This conductor joins two neighbouring 400 V coils of an oil-filled transformer and feeds one bushing.

Datum: the middle of the first coil's lead. "Along" runs toward the second coil, "across" away from the core.

- Both leads lie flat underneath, 60 mm wide, with 13.5 mm holes: the first at 0 along, ±20 across; the second at 386.2 along, −18.5 across, and 370.9 along, +18.5 across.
- The bushing's flexible link lies on top, 80 mm wide, centred 132.5 mm along, with four 13.5 mm holes on a 40 mm square.
- Each lead carries 1,667 A, and 23.7 kA for 2 s in a short circuit.
- A parallel conductor lies 132.5 mm across. At a first peak of 2.5 × 23.7 = 59 kA the two push with 5.3 kN/m. A cleat holds this one 280 mm along.
- The next phase's conductor starts 445 mm along; keep 25 mm clear.
- Oil at up to 100 °C; 400 a year.

Both leads meet it from below in one plane and the link lies on top, so a straight flat bar is enough. It is sawn from 80 x 10 mm ETP copper and drilled, with no bends.

The link sets the width: 80 mm seats its whole end. The section of 800 mm² carries 1,667 A at 2.1 A/mm². Across a pair of the link's holes 530 mm² are left, or 3.1 A/mm².

The short-circuit push bends the bar on edge between the first lead and the cleat. The moment is 5.3 × 280² / 8 = 52,000 N mm. With two holes in the section its modulus is about 7,860 mm³, so the stress is under 7 MPa.

The bar runs from 35 mm before the first lead's middle to 414 mm along. That covers the first lead's full width and leaves 31 mm to the next phase. The second lead arrives at 22.5°, so its two holes lie on that slant. All eight holes are 13.5 mm, for M12 bolts.

The part in OpenSCAD (millimetres):

```openscad
// Short delta bar.

$fn = 96;

eps = 0.01;

BOTH = [-1, 1];
CORE_X = -80;
LIMB_PITCH = 480;
FINISH_ANGLE = -22.5;
BAR_T = 10;
BAR_W = 80;
BAR_END = 35;
BAR_HOLE = 13.5;
BAR_PITCH = 40;
LV_X = 165;
LV_YS = [-215, 0, 215];
LINK_REACH = (LIMB_PITCH - LV_YS[2]) / 2;
SHORT_REACH = LV_X - CORE_X;

function polar(r, angle) = [r * cos(angle), r * sin(angle)];

function corners(w, h, x = 0, y = 0) =
    [for (a = BOTH, b = BOTH) [x + a * w / 2, y + b * h / 2]];

// Holes up through a plate of thickness depth that stands on z = 0.
module drill(points, d, depth) {
    for (p = points)
        translate([p[0], p[1], -eps])
            cylinder(d = d, h = depth + 2 * eps);
}

// A box between the limits x, y and z.
module block(x, y, z) {
    translate([x[0], y[0], z[0]])
        cube([x[1] - x[0], y[1] - y[0], z[1] - z[0]]);
}

// Distances from the limb of the two bolts in a lead that runs out at an angle to its delta bar.
function lead_holes(reach, angle) =
    [for (s = BOTH) reach / cos(angle) + s * BAR_PITCH / 2];

// Ends of a delta bar, from a start lead at y = 0 to the finish lead of the coil so many limbs on.
function bar_ends(reach, limbs) =
    let (finish = limbs * LIMB_PITCH + reach * tan(FINISH_ANGLE))
    [round(min(0, finish)) - BAR_END, round(max(0, finish)) + BAR_END];

// Holes of a delta bar: start lead, finish lead, and the link that stands at y = link.
function bar_bolts(reach, limbs, link) = concat(
    [for (s = BOTH) [s * BAR_PITCH / 2, 0]],
    [for (r = lead_holes(reach, FINISH_ANGLE))
        polar(r, FINISH_ANGLE) + [-reach, limbs * LIMB_PITCH]],
    corners(BAR_PITCH, BAR_PITCH, 0, link)
);

module delta_bar(ends, bolts) {
    difference() {
        block([-BAR_W / 2, BAR_W / 2], ends, [0, BAR_T]);
        drill(bolts, BAR_HOLE, BAR_T);
    }
}

delta_bar(bar_ends(SHORT_REACH, 1), bar_bolts(SHORT_REACH, 1, LINK_REACH));
```
